- The one point from which a 46 kg pipe crawler hangs on a winch hook.
- It stands on a steel plate, 32 x 70 x 6 mm, on top of the camera carrier. Heights are from the plate's underside.
- Below the plate there is room only in two pockets, 13 mm across and 7.5 deep, 42 mm apart along the crawler. The plate has a 6.6 mm hole over each, and four M4 screws hold it to the carrier.
- The hook needs an opening at least 30 mm wide and 40 high.
- Steady load 450 N, straight up; jerks may double it.
- Washed-down sewage, years of it.
- It must be replaceable when worn.
- Quantity: 50 a year.

A bent rod gives a smooth eye with no weld to inspect. I use 6 mm stainless 316, threaded M6 at both ends and bent to a U with its legs 42 mm apart, over the pockets. Nuts above and below the plate hold it, so a worn eye is unscrewed once the plate is off.

The legs reach 6.5 mm below the plate, enough for a nut and inside the 7.5 mm pocket. The bend has a 21 mm radius to the rod's middle, which leaves 36 mm between the legs. The inside of the crown is 55 mm up, so about 46 mm stay open above the nuts.

The pull alone loads the threads lightly: 900 / 2 / 20 mm² = 22 N/mm² in a jerk. The crown is the weak place. If the legs could move freely it would bend with 225 N x 21 mm = 4.7 N m, or 223 N/mm², near the yield of soft 316, and a jerk would double that. The clamped feet reduce that, and bending hardens the rod. But the feet then bend too: reckoned as a frame held at the upper nuts, each takes about 0.22 of the crown's free moment, or 2.1 N m in a jerk. On the thread's 12.7 mm³ that is 165 N/mm², and with the pull about 190. Soft 316 yields at about 205, and the rod is not hardened there, so I want a proof load on every eye.

CAD program (CadQuery, mm):

```python
"""Lifting eye. A rod bent to a U and threaded M6 at both ends, which lie on z = 0, 6.5 below the plate's underside. EYE_FOOT and EYE_BEND are heights from a level 16 below that underside.
The camera carrier sits on two arms that a motor raises through a worm gear with a slip clutch. They are driven right up for a hoist; if the crawler is dead, the pull draws them up to 80 degrees, and it hangs on that clutch and worm."""

import cadquery as cq

EYE_R = 21
EYE_D = 6
EYE_FOOT = 9.5
EYE_BEND = 53

straight = EYE_BEND - EYE_FOOT
path = (
    cq.Workplane("YZ")
    .moveTo(-EYE_R, 0)
    .lineTo(-EYE_R, straight)
    .threePointArc((0, straight + EYE_R), (EYE_R, straight))
    .lineTo(EYE_R, 0)
)
eye = cq.Workplane("XY").center(0, -EYE_R).circle(EYE_D / 2).sweep(path)

result = eye
```
